At the right end of a four-tank cleaning line, the strip between the tanks and the machine's outer edge needs a watertight top that can be wiped. Take the frame's outer end face and the top of its 50 mm deep rails as datums: the frame is 2,300 mm from front to back, the tanks' inner end faces lie 340 mm in from the end face, and their 27 mm rims are level with the rails. Gantry posts and rails, 50 mm square, stand along the edge with their outer faces 30 mm outside the frame, the rear post pressing with about 600 N; hot detergent drips on the top, the rails below should be hidden, and 20 are needed a year.

The top must reach from the tanks' inner faces to the outer faces of the gantry posts: 340 + 30 = 370 mm wide, and 2,300 + 2 × 30 = 2,360 mm long. One piece of 2 mm stainless 304 covers it, so the only seams are at its borders. It laps the tank rims and is welded there.

Three sides are folded down 50 mm. The skirts hide all but the lowest 2 mm of the rails, throw drips clear of the panels, and stiffen the 30 mm overhang on which the posts partly stand. The post's load still enters the frame off centre, which 600 N allows.

The folds have a 7 mm outside radius, which is easy to wipe. An 8 mm relief at each outer corner lets the end skirt and side skirts fold without tearing. Left open, each relief is an 8 mm square notch through the top and down between the skirts, and the top is not watertight there, though what leaks falls 30 − 8 = 22 mm outside the frame. So 50 mm of 8 mm square bar, stainless 304, fills each relief. It is welded through along both folds and skirts, and dressed flush to the folds' 7 mm radius before the gantry is set on the top. For 20 a year, laser and press brake need no special tool.

CAD program (CadQuery, mm):

```python
"""Deck end."""

import cadquery as cq

FRAME_TUBE = (40, 40, 2)
FRAME = FRAME_TUBE[0]
SHEET = 2
LONG_BEND = 5
BAYS, BAY = 4, 760
LENGTH = BAYS * BAY + FRAME
DEPTH = 2300
MID_X = LENGTH / 2
DECK_OVER = 30
DECK_SKIRT = 50
TANK_LENGTH = 2400
TANK_END = TANK_LENGTH / 2

DECK_END_WIDTH = MID_X - TANK_END + DECK_OVER


def deck_end():
    """Top face on z = 0, outer edge on x = 0."""
    half, relief = DEPTH / 2 + DECK_OVER, LONG_BEND + 1.5 * SHEET
    bend = LONG_BEND + SHEET
    end_fold = (
        cq.Workplane("XZ", origin=(0, half - relief, 0))
        .moveTo(DECK_END_WIDTH, 0)
        .lineTo(bend, 0)
        .tangentArcPoint((0, -bend), relative=False)
        .lineTo(0, -DECK_SKIRT)
        .lineTo(SHEET, -DECK_SKIRT)
        .lineTo(SHEET, -bend)
        .tangentArcPoint((bend, -SHEET), relative=False)
        .lineTo(DECK_END_WIDTH, -SHEET)
        .close()
        .extrude(2 * (half - relief))
    )
    side_folds = (
        cq.Workplane("YZ", origin=(relief, 0, 0))
        .moveTo(half, -DECK_SKIRT)
        .lineTo(half, -bend)
        .tangentArcPoint((half - bend, 0), relative=False)
        .lineTo(bend - half, 0)
        .tangentArcPoint((-half, -bend), relative=False)
        .lineTo(-half, -DECK_SKIRT)
        .lineTo(SHEET - half, -DECK_SKIRT)
        .lineTo(SHEET - half, -bend)
        .tangentArcPoint((bend - half, -SHEET), relative=False)
        .lineTo(half - bend, -SHEET)
        .tangentArcPoint((half - SHEET, -bend), relative=False)
        .lineTo(half - SHEET, -DECK_SKIRT)
        .close()
        .extrude(DECK_END_WIDTH - relief)
    )
    # a square bar, welded into each relief and dressed round like the folds
    bar = (
        cq.Workplane("XY", origin=(0, half - relief, -DECK_SKIRT))
        .box(relief, relief, DECK_SKIRT, centered=False)
        .edges("(<X and >Y) or (<X and >Z) or (>Y and >Z)")
        .fillet(bend)
    )
    return end_fold.union(side_folds).union(bar).union(bar.mirror("XZ"))


result = deck_end()
```
